A storage cage for glass travels to and fro on a fixed steel base. A cable carrier feeds it: one run lies on the base, then loops up to the cage. The lying run needs a bed that keeps it straight.

- Datum: the carrier's fixed end. The lying run reaches between 304 and 2,665 mm from it, depending on where the cage stands.
- The carrier is 44 mm across.
- Below lies a flat-topped steel beam, 150 mm wide, along the whole run. Cross beams of the same height meet it at 1,310 to 1,460 mm and at 2,620 to 2,770 mm.
- Sides may rise 60 mm above the beam.
- The carrier rolls in and out at up to 5 m/min; edges mustn't catch it.
- Load: the carrier's own weight. Dry hall, glass splinters.
- 20 a year.

The beam below carries the weight, so the trough only has to guide. Thin sheet is enough: 1.5 mm DC01, laser-cut and folded twice into a U, then welded to the base and painted with it.

It is 110 mm wide outside and 107 mm inside. The 44 mm carrier can settle some 30 mm to either side, and the beam is wide enough to leave room for a weld along each edge. The sides are 45 mm high, about as high as the carrier itself, to guide it as it rolls down. The folds have a 6 mm inside radius.

The length is 2,730 mm, starting 20 mm from the carrier's fixed end. It therefore ends at 2,750 mm, 85 mm beyond the furthest point of the lying run and still on the second cross beam. The ends stay open, so splinters can be swept out.

The part in CadQuery (millimetres):

```python
"""Cable trough. It runs along x; x = 0 is its middle, 1385 from the carrier's fixed end, and z = 0 is the top of the beam."""

import cadquery as cq

COVER_T = 1.5
BEND_R = 6
TROUGH_W, TROUGH_H = 110, 45
TROUGH_L = 2730

inside = (
    cq.Workplane("XY", origin=(0, 0, COVER_T))
    .box(TROUGH_L, TROUGH_W - 2 * COVER_T, TROUGH_H - COVER_T, centered=(True, True, False))
    .edges("|X and <Z")
    .fillet(BEND_R)
)

result = (
    cq.Workplane("XY")
    .box(TROUGH_L, TROUGH_W, TROUGH_H, centered=(True, True, False))
    .edges("|X and <Z")
    .fillet(BEND_R + COVER_T)
    .cut(inside)
)
```
